Twenty-two of these hold the outer panels of each robot, so 6,600 are needed a year. Each gives a thin curved panel a screw point that doesn't show outside.

- Panel: ABS, 3 mm, upright, inside radius 228.5 mm. Nothing may pierce it.
- Screw: M4, upright, its axis 214.5 mm from the panel's centre of curvature. It enters the block's end face by up to 8 mm.
- The same piece must serve at the lower edge of a panel, with the screw from below, and at the upper edge, with the screw from above.
- At the upper edge the panel runs past the whole block. At the lower edge a separate skirt covers the block's foot, and the panel begins up to 38.4 mm above the end face that takes the screw.
- Where a lower and an upper block stand in line, their screwed end faces are 188 mm apart.
- A 100 N pull on the panel may land on one block.
- Panels come off and go back often in rental service.

Because the panel is ABS and may not be pierced, the block is ABS too and is solvent-cemented to it. It is sawn from bar and drilled once, which suits 6,600 simple pieces.

The bonded face is flat, 16 mm wide and 90 mm tall. On a 228.5 mm radius, a 16 mm width leaves a gap of only 0.16 mm in the middle, which the cement fills, so no curve has to be cut. At the upper edge the whole height resists peeling: 100 N at the screwed end gives 100 × 45 / (16 × 90²/6) = 0.21 MPa, plus 0.07 MPa of plain pull.

The lower edge sets the height. As little as 90 − 38.4 = 51.6 mm of the block meets the panel there, and the middle of that bond is 64.2 mm from the screwed end: 100 × 64.2 / (16 × 51.6²/6) = 0.90 MPa, plus 0.12 MPa of plain pull. A block 56 mm tall would have only 17.6 mm of bond, and 100 × 47.2 / (16 × 17.6²/6) = 5.7 MPa, plus 0.36 MPa of plain pull. Cemented ABS can part at about that stress. At 90 mm, two blocks in line still clear each other by 8 mm.

Threads cut in ABS would wear with repeated service. A 5 mm hole, 9 mm deep, takes an 8 mm M4 insert. Its axis is 13.84 mm from the bonded face, which puts it on the screw's line, with 3.7 mm of plastic on the thinnest side.

The block is symmetrical from side to side, so it can be turned over for the upper edge.

CAD program (OpenSCAD, mm):

```openscad
// Cover block.

$fn = 96;

WALL = 3;  // the panel's
INSERT_D = 5;  // M4 heat-set insert
INSERT_L = 8;
COVER_R = 231.5;
COVER_BLOCK = [20, 16, 90];  // bonded inside; at a lower edge only the last 51.6 of its height meets the panel
COVER_BLOCK_R = 214.5;
COVER_BLOCK_FACE = round(100 * (sqrt(pow(COVER_R - WALL, 2) - pow(COVER_BLOCK[1] / 2, 2)) - COVER_BLOCK_R - 0.02)) / 100;  // from the screw's axis
INSERT_HOLE = INSERT_L + 1;
eps = 0.01;

difference() {
    translate([COVER_BLOCK_FACE - COVER_BLOCK[0], -COVER_BLOCK[1] / 2, -COVER_BLOCK[2]])
        cube(COVER_BLOCK);
    translate([0, 0, -INSERT_HOLE])
        cylinder(d = INSERT_D, h = INSERT_HOLE + eps);
}
```
